Along the outer edge of a feeder's selecting track, springs 12.7 mm across and 6.4 mm high need a border that sorts first and guards afterwards. The track's edge has a radius of 197 mm from 5° clockwise to 270°, then runs straight for 67 mm to the exit. Heights are from the track's underside: the lane meets the edge at 2 mm and slopes 10° down toward it. As far as 305° a wiper pushes upright and stacked springs outward, and these must fall over the edge while flat ones stay; from there to the exit every spring must be held. The springs hop along at about 50 mm/s and lean slightly outward. 300 a year.

Two heights do the two jobs in one strip. Beside the wiper the rim ends at 3 mm, 1 mm above the lane. That stops the bottom coil of a flat spring, while an upright one, with its middle over 6 mm up, tips across. From 305° to the exit the rim is 8 mm high, which covers 6 mm of the 6.4 mm spring.

The step between them faces the oncoming springs and would catch any that lean over the low part. So its inner side is ground back over 18 mm, to an edge only 0.2 mm thick at the outer face.

I cut the strip from 2 mm stainless 304 by laser and roll the arc, leaving the last 67 mm straight. Its lower edge is flush with the track's underside, where both can be welded. The lower corner at the exit has a 1.5 mm radius.

CAD program (FreeCAD, mm):

```python
"""Track rim. A low lip along the wiper, which holds only flat parts; full height from there to the exit.
The step is bevelled inside, further out than the parts lean over the lip."""

import math
import FreeCAD as App
import Part
from FreeCAD import Vector

LEAD_IN_EDGE = 0.2  # what a bevel leaves of a sheet's end that faces the parts
PAST = 2
SHEET_T = 2
LEDGE_W = 22
TRACK_R, TRACK_FROM, TRACK_TO, EXIT_L = 175, 5, -90, 67
TRACK_OUT = TRACK_R + LEDGE_W
LANE_STEP = 1
LANE_LOW = 2
TRACK_RIM_FROM, TRACK_RIM_H, TRACK_RIM_CORNER, TRACK_RIM_BEVEL = -55, 8, 1.5, 18


def sin(angle):
    return math.sin(math.radians(angle))


def cos(angle):
    return math.cos(math.radians(angle))


def polar(radius, angle):
    return Vector(radius * cos(angle), radius * sin(angle), 0)


def sector(inner, outer, start, end):
    """Part of a ring, counter-clockwise from start to end."""
    middle = (start + end) / 2
    return Part.Face(Part.Wire([
        Part.Arc(polar(outer, start), polar(outer, middle), polar(outer, end)).toShape(),
        Part.LineSegment(polar(outer, end), polar(inner, end)).toShape(),
        Part.Arc(polar(inner, end), polar(inner, middle), polar(inner, start)).toShape(),
        Part.LineSegment(polar(inner, start), polar(outer, start)).toShape(),
    ]))


def upright(start, end, z):
    """The place of a plate that stands between two points of the plan: x from start to end, y up from the height z."""
    along = end - start
    up = Vector(0, 0, 1)
    return App.Placement(start + Vector(0, 0, z), App.Rotation(along, up, along.cross(up)))


def lead_in(inner, angle, length, z, edge):
    """The place of a bevel inside a rolled sheet whose end, at that angle, faces the parts: x runs along it from the edge, y up from the height z, z away from the metal."""
    return upright(polar(inner + SHEET_T - edge, angle), polar(inner, angle - math.degrees(length / inner)), z)


def bevelled(strip, place, length, height):
    waste = Part.makeBox(length + 2 * PAST, height, 2 * SHEET_T, Vector(-PAST, 0, 0))
    return strip.cut(waste.transformed(place.toMatrix())).removeSplitter()


RIM_LEAD_IN = lead_in(TRACK_OUT, TRACK_RIM_FROM, TRACK_RIM_BEVEL, LANE_LOW + LANE_STEP, LEAD_IN_EDGE)

rim = sector(TRACK_OUT, TRACK_OUT + SHEET_T, TRACK_TO, TRACK_FROM).extrude(Vector(0, 0, TRACK_RIM_H))
exit_run = Part.makeBox(EXIT_L, SHEET_T, TRACK_RIM_H, Vector(-EXIT_L, -TRACK_OUT - SHEET_T, 0))
rim = rim.fuse(exit_run).removeSplitter()

above_lip = sector(TRACK_OUT - PAST, TRACK_OUT + SHEET_T + PAST, TRACK_RIM_FROM, TRACK_FROM + PAST)
above_lip.translate(Vector(0, 0, LANE_LOW + LANE_STEP))
rim = rim.cut(above_lip.extrude(Vector(0, 0, TRACK_RIM_H))).removeSplitter()

# the lower edge of the exit end
corner = [e for e in rim.Edges
          if abs(e.CenterOfMass.x + EXIT_L) < 0.01 and abs(e.CenterOfMass.z) < 0.01]
rim = rim.makeFillet(TRACK_RIM_CORNER, corner)

result = bevelled(rim, RIM_LEAD_IN, TRACK_RIM_BEVEL, TRACK_RIM_H)
Part.show(result)
```
